A camera head turns endlessly on this fixed hollow shaft. x 0 is the rear face of the head's carrier, forward positive; the head's rear plate, which holds seal and bearings, reaches from x −19.5 to 16; mm.

- Arm's coupling block: 20.02 bore from x −33 to −21, with a 3 mm keyway; behind it a washer and an M20 x 1 ring nut, to x −44.5.
- Double lip seal 25 x 37 x 5, x −18.5 to −13.5.
- Two bearings 20 x 37 x 9, beginning at x −11.5 and 4.8; a 1.2 mm snap ring follows the second.
- Worm wheel, 20.03 bore, x 15 to 23, held by a disc spring and an M20 x 1 nut, x 24.35 to 28.35.
- Slip ring capsule, 12.9 across, x 5 to 25; its M14 x 1 nut ends at x 29.
- Socket stem from behind: 13 spigot 18.5 long, then 11 to 25.5, locked by an M3 screw.
- Loads: 300 N at x 203, head's weight of 48 N at x 120.
- Water behind the seal, 0.5 bar of gas before it. 40 a year.

Seal, bearings and worm wheel must run on one axis, so the shaft is turned from a single cold-drawn 316 bar, 74 mm long.

A flange of 28 mm, 2 mm thick, bears on the block at x −21, where the ring nut clamps it. Bending there is 300 × 224 + 48 × 141 = 74 N m. The section of 20 mm with an 11 mm bore has 713 mm³, which gives 104 MPa before the keyway's notch effect.

The seal's lips rub on their land whenever the head turns. It is ground to 24.9 mm and hard-chromed to 25 mm, and begins with a 2.2 mm cone so that the lips are not cut. Its end is the first bearing's shoulder.

The bore is 13 mm at both ends, for stem and slip ring, and 11 mm between, which leaves a shoulder for the capsule. The M3 thread for the stem sits at x −30, where the block covers it. Both ends carry M20 × 1, and the front also M14 × 1 inside.

CAD program (CadQuery, mm):

```python
"""Head shaft, turned about z: z here is the brief's x, with the same zero."""

import cadquery as cq

HEAD_X = 82
LEAD_IN = 0.5
LIP_LEAD, LIP_CONE = 2.5, 2.2  # ISO 6194-1: a lip seal's land begins so much smaller in diameter, with a cone of this length
CHROME = 0.05  # a land is drawn as it is ground; so much hard chrome brings it to size

LEAD_WAY = 11
BLOCK_FRONT = 61
STEM_LOCK = 15
STEM_STEP = 18.5
HEAD_SHAFT = 20
SEAL_LAND = 25
SHAFT_ENDS = (-45, 29)
SHAFT_BORE = 13
HEAD_BEARING_W = 9
HEAD_BEARINGS = (-11.5, 4.8)
SNAP_X = HEAD_BEARINGS[1] + HEAD_BEARING_W
SNAP_GROOVE = 19.2
SNAP_T = 1.2
SLIP_NUT_D = 14
SLIP_NUT_L = 4
SLIP_THREAD = 5.5
SLIP_RING_L = 20
SLIP_FACE = SHAFT_ENDS[1] - SLIP_NUT_L
SHAFT_KEY_X = -26.5


def key_seat(width, length, floor, z):
    return (
        cq.Workplane("XY")
        .box(width, width, length, centered=(False, True, True))
        .edges("|X")
        .fillet(width / 2 - 0.001)
        .translate((floor, 0, z))
    )


def seal_groove(r, z, deep, wide):
    return [(r, z - wide / 2), (r - deep, z - wide / 2), (r - deep, z + wide / 2), (r, z + wide / 2)]


def lip_land(d, start, way=1):
    """The cone that leads a lip seal on to its land, which runs that way along z."""
    return [((d - LIP_LEAD) / 2, start), (d / 2 - CHROME, start + way * LIP_CONE)]


r, land, collar, (back, front) = HEAD_SHAFT / 2, SEAL_LAND / 2 - CHROME, BLOCK_FRONT - HEAD_X, SHAFT_ENDS
bore, way, step, shoulder = SHAFT_BORE / 2, LEAD_WAY / 2, back + STEM_STEP + LEAD_IN, SLIP_FACE - SLIP_RING_L

# stands still in the coupling block; M20 x 1 on both ends, M14 x 1 for the slip ring's nut
profile = [
    (bore + LEAD_IN, back),
    (r - 0.7, back),
    (r, back + 0.7),
    (r, collar),
    (14, collar),
    (14, collar + 2),
    (land, collar + 2),
    *lip_land(SEAL_LAND, HEAD_BEARINGS[0], -1)[::-1],
    (r, HEAD_BEARINGS[0]),
    *seal_groove(r, SNAP_X + SNAP_T / 2 - 0.05, r - SNAP_GROOVE / 2, SNAP_T + 0.1),
    (r, front - 0.7),
    (r - 0.7, front),
    (SLIP_NUT_D / 2, front),
    (SLIP_NUT_D / 2, front - SLIP_THREAD),
    (bore, front - SLIP_THREAD),
    (bore, shoulder),
    (way, shoulder),
    (way, step + 1.7),
    (bore, step),
    (bore, back + LEAD_IN),
]
shaft = cq.Workplane("XZ").polyline(profile).close().revolve(360, (0, 0), (0, 1))
shaft = shaft.cut(key_seat(3, 8, r - 1.8, SHAFT_KEY_X))

# M3, for the stem's set screw; the coupling block covers it
set_screw = cq.Workplane("YZ", origin=(0, 0, back + STEM_LOCK)).circle(3 / 2).extrude(-r)
shaft = shaft.cut(set_screw)

result = shaft
```
